An encoder cable leaves the back of a servo motor and needs a fixed point, so that a 50 N pull does not reach its connector.

Coordinates are x and y from the motor's axis, with height measured forwards from two cast pads. The pads are 10 mm across, at (13, −84) and (33, −83), tapped M4, and face the rear. They stand on the motor's rear wall, which lies at a height of 10 mm and ends 101 mm from the axis in an edge rounded to 4 mm. The cable runs near (35, −113) at a height of 10 mm and is held by a tie up to 2 mm thick and 7 mm wide. A connector box covers x from −23 to 23 beyond y = −109, with its underside at a height of 11.8 mm. Stay within x = 0 to 55 and y = −145.

The bracket is outside the motor, on a robot in a workshop. 3,000 a year.

The pads and the cable lie at different heights, so this is a stepped strip: laser-cut from 1.52 mm S355, bent on the brake and painted black.

- The foot is 43 mm wide and takes both screws in 4.5 mm holes. Two bends lift the tongue by 10 mm, to the cable's height and 1.8 mm below the connector box. The step stands at y = −99, where the upper bend clears the rounded edge of the motor's rear wall by about 1 mm. With the step 4 mm further in, at y = −95, the bend would have no clearance near x = 6, and with paint and the brake's tolerance the foot might not sit flat on its pads.
- The 50 N pull acts 29.5 mm from the screws. Across the holes 34 mm of width is left: 50 × 29.5 / (34 × 1.52² / 6) = 113 MPa, about a third of the steel's yield strength.
- An 8 × 4 mm slot at (34.5, −113) takes the tie.
- The outer 21 mm of one edge is bent up as a lip that stiffens the free end. It is 6.5 mm high so that it spans the brake's die, and a small relief at its root keeps the bend from tearing.

The part in FreeCAD (millimetres):

```python
"""Cable bracket. A stepped tongue with a lip and a slot for the tie of the encoder's cable; z = 0 is the tongue's top."""

import FreeCAD as App
import Part
from FreeCAD import Vector

CLEAR = {3: 3.4, 4: 4.5, 5: 5.5, 6: 6.6}  # clearance holes
PAD_AT = [(13, -84), (33, -83)]
TIN_T, TIN_R = 1.52, 1.5
TONGUE_X, TONGUE_Y, TONGUE_Z, LIP_Y = (6, 45), -130, 63, -109
LIP_H = 6.5
RELIEF_W, RELIEF_DEPTH = 2, 1.6
FOOT_X, FOOT_Y, FOOT_Z, STEP_Y = 49, -76, 53, -99  # the step's upper bend clears the motor's rear wall by 1
TIE_SLOT = (34.5, -113, 8, 4)  # centre, length, width


def bent_sheet(points, direction, inner, outer):
    """Extrude a sheet's profile and round its bends; inner and outer are the indices of the bends' corners."""
    solid = Part.Face(Part.makePolygon(points + points[:1])).extrude(direction)
    for corners, radius in ((inner, TIN_R), (outer, TIN_R + TIN_T)):
        middles = [points[i] + direction * 0.5 for i in corners]
        edges = [e for e in solid.Edges if any((e.CenterOfMass - m).Length < 1e-4 for m in middles)]
        solid = solid.makeFillet(radius, edges)
    return solid


rise, (left, right) = FOOT_Z - TONGUE_Z, TONGUE_X
lip_root = right - TIN_T - TIN_R

profile = [
    (TONGUE_Y, 0),
    (STEP_Y + TIN_T / 2, 0),
    (STEP_Y + TIN_T / 2, rise),
    (FOOT_Y, rise),
    (FOOT_Y, rise - TIN_T),
    (STEP_Y - TIN_T / 2, rise - TIN_T),
    (STEP_Y - TIN_T / 2, -TIN_T),
    (TONGUE_Y, -TIN_T),
]
bracket = bent_sheet([Vector(left, y, z) for y, z in profile], Vector(FOOT_X - left, 0, 0), inner=(2, 6), outer=(1, 5))

side = Part.makeBox(FOOT_X, -TONGUE_Y, 3, Vector(lip_root, LIP_Y + TONGUE_Y, -2))
relief = Part.makeBox(FOOT_X, RELIEF_W, 3, Vector(lip_root - RELIEF_DEPTH, LIP_Y, -2))
x, y, length, width = TIE_SLOT
tie_slot = Part.makeBox(length, width, 3, Vector(x - length / 2, y - width / 2, -2))
tie_slot = tie_slot.makeFillet(1, [e for e in tie_slot.Edges if e.BoundBox.ZLength > 2])
bracket = bracket.cut(side).cut(relief).cut(tie_slot)

profile = [
    (lip_root - 1, -TIN_T),
    (right, -TIN_T),
    (right, LIP_H - TIN_T),
    (right - TIN_T, LIP_H - TIN_T),
    (right - TIN_T, 0),
    (lip_root - 1, 0),
]
lip = bent_sheet([Vector(x, LIP_Y, z) for x, z in profile], Vector(0, TONGUE_Y - LIP_Y, 0), inner=(4,), outer=(1,))
bracket = bracket.fuse(lip).removeSplitter()

for x, y in PAD_AT:
    bracket = bracket.cut(Part.makeCylinder(CLEAR[4] / 2, TIN_T + 2, Vector(x, y, rise - TIN_T - 1)))

result = bracket
Part.show(result)
```
